Shaft end for the undriven side of a washing robot's roller brush. Lengths run outward from the end of the roller's core.

- Core: aluminium tube, 32 mm outside, bored 25 mm for 42 mm; 1064 mm long. The joint must never work loose.
- A locking collar, 32.1 mm bore and 8 mm long, sits from 0 to 8 mm and must slide off outward.
- Bearing 6001 (12 × 28 × 8 mm) in a housing whose support plate begins at 18 mm and has a 29 mm hole, which the bearing passes through. The bearing's seat in the housing starts at 24 mm and is 8.15 mm deep.
- The other end locates the roller. In the sun, core and beam may differ by 40 degrees.
- Radial load up to 280 N if the brush runs into an edge.
- Constant spray, up to 450 rpm.
- 300 a year.

A 40 degree difference makes the core grow about 1 mm against the beam, so this bearing has to float. I put its shoulder at 22.5 mm, 1.5 mm short of the housing's seat, and the bearing can move outward by that much.

The stub is turned from stainless 303 bar. A 40 mm spigot, 0.04 mm over the bore, is pressed into the core. A 5 mm cross pin, 15 mm in, secures it if the press fit relaxes; its hole is reamed through core and stub together.

Outside the core, a 32 mm collar 9 mm long continues the core's diameter and seats the locking ring. The shaft then steps down to 22, 16 and 12 mm, so everything slides off outward. At the 16 mm step, 280 N on an 11.5 mm lever gives 8 MPa.

The bearing seat is a light press fit; beyond it the journal is slightly smaller and runs on to 43 mm.

The part in OpenSCAD (millimetres):

```openscad
// Idle stub.

$fn = 96;

PLATE_T = 6;
PRESS = 0.02;  // interference of the cross pin in its hole
B6001 = [12, 17.1, 28, 8];
HEAD_L = 1100;
CORE_D = 32;
CORE_SEAT_D = 25;
CORE_L = 1064;
STUB_SPIGOT_L = 40;
STUB_PRESS = 0.04;
STUB_PIN_Z = 15;
STUB_COLLAR_L = 9;
STUB_NECK_D = 22;
STUB_SHOULDER_D = 16;
STUB_FLOAT = 1.5;
STUB_GAP = (HEAD_L - CORE_L) / 2;
STUB_PIN_D = 5;
IDLE_JOURNAL_L = 19;

STUB_BEARING_Z = STUB_GAP + PLATE_T;
shoulder = STUB_BEARING_Z - STUB_FLOAT;
journal = IDLE_JOURNAL_L;

spigot = (CORE_SEAT_D + STUB_PRESS) / 2;
collar = CORE_D / 2;
neck = STUB_NECK_D / 2;
seat = B6001[0] / 2 + 0.003;
r = B6001[0] / 2 - 0.005;
c = 0.5;
end = STUB_BEARING_Z + journal;
seat_end = shoulder + B6001[3];

difference() {
    // radius and height of the turned piece
    rotate_extrude()
        polygon([
            [0, -STUB_SPIGOT_L],
            [spigot - 1, -STUB_SPIGOT_L],
            [spigot, 2 - STUB_SPIGOT_L],
            [spigot, 0],
            [collar, 0],
            [collar, STUB_COLLAR_L - c],
            [collar - c, STUB_COLLAR_L],
            [neck, STUB_COLLAR_L],
            [neck, STUB_GAP - 3],
            [STUB_SHOULDER_D / 2, STUB_GAP - 3],
            [STUB_SHOULDER_D / 2, shoulder],
            [seat, shoulder],
            [seat, seat_end],
            [r, seat_end + c],
            [r, end - c],
            [r - c, end],
            [0, end]
        ]);

    // cross pin hole
    translate([0, 0, -STUB_PIN_Z])
        rotate([90, 0, 0])
            cylinder(d = STUB_PIN_D - PRESS, h = CORE_D, center = true);
}
```
